One shaft drives the front and rear wheels on one side of a crawler through two bevel pinions of 6 mm bore, each with a flat 2.5 mm from the axis. Positions run rearward from the front bearing's front face.

- Bearings, both 6 mm bore: 0 to 5, and 148 to 153.
- Wall behind the front bearing: from 5 to 12, with an 11 mm bore for the shaft.
- Front pinion: hub against the front bearing, reaching to -12.8, teeth centred at -10.2.
- Rear pinion: from 135.2 to 148, against the rear bearing.
- Motor sleeve, 6 mm bore: from 156, room for the shaft up to 164. A 2 mm pin crosses sleeve and shaft at 160. The motor fixes the shaft lengthwise.
- Rear bevel wheel: its teeth come within 4.7 mm of the shaft's axis between 109 and 141.

Torque is 3.2 N m at peak, reversing, at about 210 rpm. Either pinion may take all of it, with 500 N at its teeth. The hull is dry. Make 120 a year.

The front pinion hangs outside its bearing, so stiffness decides this shaft. Its 500 N acts 12.7 mm from the bearing's middle. A 6 mm shaft all the way would tilt and bend, and move the teeth by about 0.32 mm. At 10 mm thick for most of the way between the bearings, with thinner steps at the ends, that falls to about 0.085 mm, of which 0.06 is tilt at the bearing and the rest is bending of the overhang.

Near the rear bevel wheel a 10 mm shaft would touch the teeth, so it steps down to 8 mm there and clears them by 0.7. Both ends are 6 mm for bearings, pinions and sleeve.

It is turned from 42CrMo4, 176 mm long. Bending is greatest at the front bearing's middle, 500 x 12.7 / 21.1 = 301 MPa. Where the pinion's flat ends, 0.5 mm inside the bearing, it is 500 x 10.7 / 19 = 282 MPa. This steel carries both when quenched and tempered.

The front shoulder stands 1 mm clear of its bearing, because the motor already places the shaft. Flats 0.5 mm deep drive the pinions, and a 2 mm cross hole, 4 mm from the rear end, takes the sleeve's pin.

CAD program (build123d, mm):

```python
"""Layshaft. z runs rearward, and the front bearing's front face is at z = -51."""

from functools import cache
from build123d import *

AXLE_Y = 74
LAY_FRONT = -63
LAY_REAR = 113
LAY_FLOAT = 1  # the gearhead places the layshaft, so its front shoulder stands clear of the bearing
LAY_STEPS = [(5.99, -46 + LAY_FLOAT), (8, -44), (10, 56), (8, 83), (5.99, LAY_REAR)]  # thick between its bearings, to hold the overhung pinion in mesh
PINION_END = 23
COUPLING_Y = 105
COUPLING_PINS = (4, 14)
COUPLING_PIN_D = 2
SHAFT_FLAT = 0.5
DOWN = (Align.CENTER, Align.CENTER, Align.MAX)
X = Vector(1, 0, 0)
Z = Vector(0, 0, 1)
CUT = Mode.SUBTRACT


def at(x, y, z, way=Z, x_dir=None):
    """A place whose z points along way."""
    return Location(Plane((x, y, z), x_dir=x_dir, z_dir=way))


def block(x0, x1, y0, y1, z0, z1, mode=Mode.ADD):
    with Locations(((x0 + x1) / 2, (y0 + y1) / 2, (z0 + z1) / 2)):
        Box(abs(x1 - x0), abs(y1 - y0), abs(z1 - z0), mode=mode)


def drilled(places, d, deep):
    with Locations(*places):
        Cylinder(d / 2, deep, align=DOWN, mode=CUT)


def rounded(points, r=0):
    """A polygon; a third number at a point is the radius there."""
    with BuildSketch() as s:
        with BuildLine():
            Polyline(*[p[:2] for p in points], close=True)
        make_face()
        for p in points:
            if radius := p[2] if len(p) > 2 else r:
                fillet(s.vertices().sort_by_distance((p[0], p[1], 0))[0], radius)
    face = s.sketch.face()
    return face if face.normal_at().Z > 0 else -face


def turned(start, outside, inside=(), edge=0.3):
    """A turned body along z from start. outside and inside list (diameter, z at which it ends); outer corners are chamfered."""
    def steps(rows):
        return [(d / 2, z) for (d, end), before in zip(rows, [start] + [z for _, z in rows]) for z in (before, end)]
    corners = [Vector(p) for p in steps(outside) + steps(list(inside) or [(0, outside[-1][1])])[::-1]]
    points = []
    for a, b, c in zip(corners[-1:] + corners, corners, corners[1:] + corners[:1]):
        if edge and b.X > 0 and (b - a).cross(c - b).Z > 0 and min((b - a).length, (c - b).length) > 2.6 * edge:
            points += [b + (a - b).normalized() * edge, b + (c - b).normalized() * edge]
        else:
            points.append(b)
    revolve(Plane.XZ * rounded([(p.X, p.Y) for p in points]), Axis.Z)


LAY_FLATS = [(LAY_FRONT, PINION_END - AXLE_Y + 0.5), (AXLE_Y + 9.5, LAY_REAR)]


@cache
def make_layshaft():
    with BuildPart() as p:
        turned(LAY_FRONT, LAY_STEPS)
        for ends in LAY_FLATS:
            block(3 - SHAFT_FLAT, 4, -4, 4, *ends, CUT)
        drilled([at(3, 0, COUPLING_Y + COUPLING_PINS[0], X)], COUPLING_PIN_D, 6)
    return p.part


result = make_layshaft()
```
